- Hinge of a pair of pocket scissors: holds the two arms together while one turns.
- Datum: the face where the arms meet.
- Fixed arm, below: 1.5 mm thick, 2.5 mm hole, opening at 90° to 3.5 mm at its outer face. That face passes 0.43 mm from the handle, so nothing may stand proud.
- Moving arm, above: 1.5 mm thick, 3.5 mm hole. It must turn freely with about 0.03 mm of side play, since its edge has to stay against the other.
- A cover lies 1.17 mm above the moving arm.
- Worst load: 100 N on the lever 40 mm away, against an end stop 6.4 mm away, gives up to 725 N across the hinge.
- Sweat and rain; never dismantled.
- 60,000 a year.

Side play decides the shape. If the rivet simply squeezed the arms together, the play would depend on the hammer. A shoulder 1.53 mm long seats on the fixed arm and leaves the 1.5 mm moving arm its 0.03 mm, however hard the tail is set. The shoulder is 3.45 mm in diameter and ground to size.

The tail, 2.45 mm, is upset into the countersink and ends flush, clear of the handle. The head is 4.8 mm wide and only 0.35 mm high, well inside the 1.17 mm under the cover.

The weakest section is the tail where the arms meet: 725 N ÷ 4.7 mm² ≈ 154 MPa mean shear. Cold-headed 304 carries that, as heading work-hardens it to about 450 MPa yield, and it resists sweat.

The part in FreeCAD (millimetres):

```python
"""Scissor rivet."""

import FreeCAD as App
import Part
from FreeCAD import Vector

PLAY, SIDE_PLAY = 0.05, 0.03
ARM_T = 1.5
RIVET_HEAD_D = 4.8
SHOULDER_D = 3.5
TAIL_D = 2.5
UPSET_D = 3.5
SCISSOR_RIVET = (0.35, ARM_T + SIDE_PLAY, ARM_T)  # heights of head, shoulder and tail; the shoulder and the arms are ground to size


def rivet_profile(head, shoulder, grip):
    """As set: the head stands on z = 0, and the tail fills a countersink."""
    neck, tail, flare = (SHOULDER_D - PLAY) / 2, (TAIL_D - PLAY) / 2, (UPSET_D - PLAY) / 2
    end = -shoulder - grip
    return [(0, head), (RIVET_HEAD_D / 2, head), (RIVET_HEAD_D / 2, 0), (neck, 0), (neck, -shoulder),
            (tail, -shoulder), (tail, end + flare - tail), (flare, end), (0, end)]


profile = rivet_profile(*SCISSOR_RIVET)

points = [Vector(r, 0, z) for r, z in profile]
face = Part.Face(Part.makePolygon(points + points[:1]))
rivet = face.revolve(Vector(0, 0, 0), Vector(0, 0, 1), 360)

top_edges = [e for e in rivet.Edges
             if isinstance(e.Curve, Part.Circle) and abs(e.Curve.Center.z - SCISSOR_RIVET[0]) < 1e-6]
result = rivet.makeFillet(0.3, top_edges)
Part.show(result)
```
